Each of a servo stator's twelve teeth needs an end cap that keeps 42 turns of 0.56 mm wire off the steel, guides them while they are wound at up to 20 N of pull, and holds two 0.8 mm solder pins for the wire's ends. From the stator's axis and the stack's end face, the tooth is 4.5 mm wide between radii 18.6 and 24.9 mm, with a 1.1 mm hole at 18.7, a 2 mm wide back groove from 26.3 outward and two studs, 1.2 mm across and 0.25 high, at 21.3 and 24.3; 0.25 mm film liners overrun the face by 1.8 mm, the pins stand 17.65 mm out along the tooth and 2.3 mm either side of its middle, and a 32 mm bearing must pass through the ring of caps. It works at 120 °C on a 320 V bus, buried in resin 6.5 mm high inside a 54.8 mm circle; 720,000 a year.

The cap touches hot copper at bus voltage, so it is flame-retardant PBT with 30 % glass. A two-part mould is enough: it parts between foot and crown, 2 mm up.

The 2 mm foot follows the tooth, so the liners lap 1.8 mm onto its flanks and lengthen the path from wire to steel. Above it the crown is 5 mm wide, as wide as tooth and liners together, and covers the liners' ends. Its 0.6 mm corners spare the enamel.

Two cheeks hold the coil in. The outer one narrows from 11.6 to 6.4 mm toward its top. The inner one starts at radius 16.6 mm, which gives the pins 2.2 mm deep press holes and still clears the bearing by 0.6 mm.

A peg in the hole and a tongue in the back groove, 8 mm apart, stop the cap turning under the wire's pull. Two pockets, 0.4 mm deep, clear the studs so that the foot sits flat.

CAD program (CadQuery, mm):

```python
"""Rear insulator. Its thick inner cheek holds the two terminal pins; two pockets take the last sheet's studs."""

import math
import cadquery as cq

BLEND_R = 0.4  # upright corners of foot and cheeks
DRAFT = 1
INTERLOCK_D = 1.2
INTERLOCK_H = 0.25
TOOTH_W = 4.5
SHOE_R = 18.6  # where the shoe meets the tooth
YOKE_R = 24.9  # the flat slot floors
BACK_GROOVE_R, BACK_GROOVE_W = 26.3, 2  # the winder holds the tooth by it
TOOTH_INTERLOCKS = [(21.3, 0), (24.3, 0)]
PEG_R, PEG_D, PEG_L, PEG_TIGHT = 18.7, 1.1, 1.5, 0.02
LINER_T = 0.25
LINER_PLAY = 0.02
FOOT_H, FOOT_IN, FOOT_OUT, FOOT_W = 2, 17.75, 27.2, 11.6
CROWN_H, CROWN_R = 2.6, 0.6
COIL_IN, COIL_OUT = SHOE_R + LINER_T + LINER_PLAY, YOKE_R - LINER_T - LINER_PLAY
INNER_CHEEK_W, INNER_CHEEK_H, REAR_CHEEK_IN = 8, 4.8, 16.6
OUTER_CHEEK_T, OUTER_CHEEK_TOP, OUTER_CHEEK_H = 1.3, 6.4, 5.4
TERMINAL_R = 17.65
TERMINAL_Y = 2.3
TERMINAL_D = 0.8
TERMINAL_IN = 2.2
SLIDE_DRAFT = 0.6
PIN_TIGHT = 0.01


def slope(length, angle):
    return length * math.tan(math.radians(angle))


def rounded_rect(length, width, radius):
    return cq.Sketch().rect(length, width).vertices().fillet(radius).reset()


def insulator(inner_face):
    """The end cap of a tooth: a foot of the tooth's outline for the liners to lap, a crown that covers their ends, and two cheeks.

    A peg at the shoe and a tongue in the back groove, 8 apart, keep it from turning under the wire's pull.
    """
    corner_x = math.sqrt(FOOT_OUT**2 - (FOOT_W / 2) ** 2)
    foot = (
        cq.Workplane("XY")
        .moveTo(FOOT_IN, -TOOTH_W / 2)
        .lineTo(YOKE_R, -TOOTH_W / 2)
        .lineTo(YOKE_R, -FOOT_W / 2)
        .lineTo(corner_x, -FOOT_W / 2)
        .threePointArc((FOOT_OUT, 0), (corner_x, FOOT_W / 2))
        .lineTo(YOKE_R, FOOT_W / 2)
        .lineTo(YOKE_R, TOOTH_W / 2)
        .lineTo(FOOT_IN, TOOTH_W / 2)
        .close()
        .extrude(FOOT_H)
        .edges("|Z")
        .fillet(BLEND_R)
    )

    crown_y = TOOTH_W / 2 + LINER_T
    crown = (
        cq.Workplane("YZ", origin=(SHOE_R, 0, 0))
        .moveTo(-crown_y, CROWN_H - CROWN_R)
        .radiusArc((-crown_y + CROWN_R, CROWN_H), CROWN_R)
        .lineTo(crown_y - CROWN_R, CROWN_H)
        .radiusArc((crown_y, CROWN_H - CROWN_R), CROWN_R)
        .close()
        .extrude(YOKE_R - SHOE_R)
    )

    inner_cheek = (
        cq.Workplane("XY", origin=((inner_face + COIL_IN) / 2, 0, FOOT_H))
        .placeSketch(rounded_rect(COIL_IN - inner_face, INNER_CHEEK_W, BLEND_R))
        .extrude(INNER_CHEEK_H - FOOT_H, taper=SLIDE_DRAFT)
    )

    outer_rise = OUTER_CHEEK_H - FOOT_H
    outer_top = rounded_rect(OUTER_CHEEK_T - 2 * slope(outer_rise, DRAFT), OUTER_CHEEK_TOP, BLEND_R)
    outer_cheek = (
        cq.Workplane("XY", origin=(COIL_OUT + OUTER_CHEEK_T / 2, 0, FOOT_H))
        .placeSketch(
            rounded_rect(OUTER_CHEEK_T, FOOT_W, BLEND_R),
            outer_top.moved(cq.Location(cq.Vector(0, 0, outer_rise))),
        )
        .loft()
    )

    peg = cq.Workplane("XY").center(PEG_R, 0).circle(PEG_D / 2 + PEG_TIGHT).extrude(-PEG_L)
    tongue_t = FOOT_OUT - BACK_GROOVE_R - 0.05
    tongue = (
        cq.Workplane("XY")
        .center(BACK_GROOVE_R + tongue_t / 2, 0)
        .rect(tongue_t, BACK_GROOVE_W)
        .extrude(-PEG_L)
        .edges("|Z")
        .fillet(0.3)
    )

    return (
        foot.union(crown)
        .union(inner_cheek)
        .union(outer_cheek)
        .union(peg)
        .union(tongue)
        .faces("<Z")
        .edges()
        .chamfer(0.2)
    )


def terminal_places():
    return [(TERMINAL_R, side * TERMINAL_Y) for side in (-1, 1)]


terminal_holes = (
    cq.Workplane("XY", origin=(0, 0, INNER_CHEEK_H))
    .pushPoints(terminal_places())
    .circle((TERMINAL_D - PIN_TIGHT) / 2)
    .extrude(-TERMINAL_IN)
)
interlock_pockets = (
    cq.Workplane("XY")
    .pushPoints(TOOTH_INTERLOCKS)
    .circle(INTERLOCK_D / 2 + 0.1)
    .extrude(INTERLOCK_H + 0.15)
)

result = insulator(REAR_CHEEK_IN).cut(terminal_holes).cut(interlock_pockets)
```
